- Carries torque through a robot's forearm to the wrist's tilt drive, with a second 20 mm shaft turning inside it.
- Places in mm behind the wrist centre:
  - needle bearings of the inner shaft, 26 mm outside, 10 long: at 49, 139 and 990
  - mitre gear with setting ring, bore 35: 53 to 74
  - ball bearing 35 x 62 x 14: 74 to 88, takes thrust
  - lip seal for 40 mm: 182 to 189
  - ball bearing 35 x 55 x 10: 959 to 969; must let the shaft slide 1 mm each way
  - spur gear, bore 35: 972 to 997
- Thrust washers of the inner shaft run on the ends, at 48 and 1,001.
- The front bearing's cartridge has a 56 mm bore.
- From 778 to 959 the shaft runs inside another drive's hollow shaft, bored 48 mm, which turns at its own speed.
- Both gears have keyways 6 mm wide.
- 42 N m at peak, reversing; 2,080 rpm. Grease ahead of the seal.
- 400 a year.

The inner shaft makes this a tube: 42 x 9 mm precision tube in 42CrMo4, turned only at its ends. Over the 883 mm between bearings it whirls first at about 6,500 rpm, (π/2)·√(EI/mL⁴) with the inner shaft's mass, three times its speed.

The gear and bearing seats are 35 mm, and the 40 mm step behind the front bearing takes thrust. Circlip grooves hold both gears. The tail seat is longer than its bearing, so the shaft can slide as the forearm warms.

The seal's track, from 174 to 194, is hardened against the lip and ground together with the seats.

Both ends are bored to 25.98 mm to grip the needle bearings. Under the front keyseat only 1 mm of wall remains, so the keys are sunk just 3.5 mm. At peak, 42 / 0.0175 = 2.4 kN on 14 x 2.5 mm of key in the gear is 69 MPa.

The part in FreeCAD (millimetres):

```python
"""J5 shaft."""

import FreeCAD as App
import Part
from FreeCAD import Vector
import math

FOREARM_LENGTH = 1145
GRIP = 0.02
GEAR_PLANES = {4: (176, 194), 5: (148, 163), 6: (125, 139.5)}
BIG_MITRE = dict(teeth=26, face=13, bore=35, seat=53, back=74, hub=64, recess=50, ring=43)
SMALL_MITRE = dict(teeth=18, face=11, bore=20, seat=22, back=44, hub=32, recess=0, ring=25)
SHAFT_TUBE = (42, 24)
THRUST = 4
NEEDLE_SPAN = 90  # between the two needle bearings that carry the J6 shaft's overhung mitre gear
SEAL_TRACK = (174, 194)  # along the J5 shaft, hardened and ground for the neck's seal to DIN 3760
J5_GEAR_HUB = 25
END_FLOAT, END_SHIM = 0.06, 0.5  # of the J6 shaft in the J5 shaft, and the shim that is chosen to leave it
TAIL_FLOAT = 1  # of the J5 shaft to each side of its tail bearing: the forearm grows more than it does
TUBE_KEY = dict(b=6, h=6, long=14, sunk=3.5, slot=20)
NECK_BEARING = (35, 62, 14)
TAIL_BEARING = (35, 55, 10)
NEEDLE_BEARING = (20, 26, 10)
NECK_SEAL = (40, 62, 7)
GEAR_CLIP = (33, 1.5, 4)

TUBE_END = FOREARM_LENGTH - GEAR_PLANES[6][1] - THRUST - END_SHIM - END_FLOAT


def spun(profile):
    """A profile of (radius, place along the axis) revolved about the z axis."""
    points = [Vector(r, 0, z) for r, z in profile]
    face = Part.Face(Part.makePolygon(points + points[:1]))
    return face.revolve(Vector(0, 0, 0), Vector(0, 0, 1), 360)


def steps(*rows, bore=0, lead=0.5):
    """A turned shaft or sleeve along z from rows (diameter, from, to), with a lead-in on each outer edge."""
    profile, ds = [], [0, *(row[0] for row in rows), 0]
    for (d, a, b), before, after in zip(rows, ds, ds[2:]):
        r = d / 2
        profile += [(r - lead, a), (r, a + lead)] if lead and before < d - 4 else [(r, a)]
        profile += [(r, b - lead), (r - lead, b)] if lead and after < d - 4 else [(r, b)]
    return spun([(bore / 2, rows[0][1]), *profile, (bore / 2, rows[-1][2])])


def seat(d, mouth, floor, lead):
    """The room of a bore, with a lead-in at its mouth."""
    way = math.copysign(lead, floor - mouth)
    return spun([(0, mouth), (d / 2 + lead, mouth), (d / 2, mouth + way), (d / 2, floor), (0, floor)])


def shaft_keyway(key, d, z):
    """The room of a round-ended keyway, sunk into the +x side of a shaft."""
    x, r, half = d / 2 - key["sunk"], key["b"] / 2, (key["slot"] - key["b"]) / 2
    a, b = Vector(x, r, z - half), Vector(x, r, z + half)
    c, e = Vector(x, -r, z + half), Vector(x, -r, z - half)
    wire = Part.Wire([
        Part.LineSegment(a, b).toShape(),
        Part.Arc(b, Vector(x, 0, z + half + r), c).toShape(),
        Part.LineSegment(c, e).toShape(),
        Part.Arc(e, Vector(x, 0, z - half - r), a).toShape(),
    ])
    return Part.Face(wire).extrude(Vector(key["h"], 0, 0))


TUBE_KEYS = (BIG_MITRE["back"] - TUBE_KEY["slot"] / 2, FOREARM_LENGTH - GEAR_PLANES[5][0] - J5_GEAR_HUB / 2)

d, (groove, clip, _), start = BIG_MITRE["bore"], GEAR_CLIP, SMALL_MITRE["back"] + THRUST
front = BIG_MITRE["back"] + NECK_BEARING[2]
rear = FOREARM_LENGTH - GEAR_PLANES[4][0] - TAIL_BEARING[2] - TAIL_FLOAT
gear = FOREARM_LENGTH - GEAR_PLANES[5][0]
slot, hub = clip + 0.1, gear - J5_GEAR_HUB

shaft = steps(
    (d, start, BIG_MITRE["seat"] - slot),
    (groove, BIG_MITRE["seat"] - slot, BIG_MITRE["seat"]),
    (d, BIG_MITRE["seat"], front),
    (NECK_SEAL[0], front, SEAL_TRACK[1]),
    (SHAFT_TUBE[0], SEAL_TRACK[1], rear),
    (d, rear, hub - slot),
    (groove, hub - slot, hub),
    (d, hub, gear),
    (groove, gear, gear + slot),
    (d, gear + slot, TUBE_END),
    bore=SHAFT_TUBE[1],
)
shaft = shaft.cut(seat(NEEDLE_BEARING[1] - GRIP, start, start + NEEDLE_SPAN + NEEDLE_BEARING[2] + 1, lead=0.5))
shaft = shaft.cut(seat(NEEDLE_BEARING[1] - GRIP, TUBE_END, TUBE_END - NEEDLE_BEARING[2] - 1, lead=0.5))
for z in TUBE_KEYS:
    shaft = shaft.cut(shaft_keyway(TUBE_KEY, d, z))

result = shaft.removeSplitter()
Part.show(result)
```
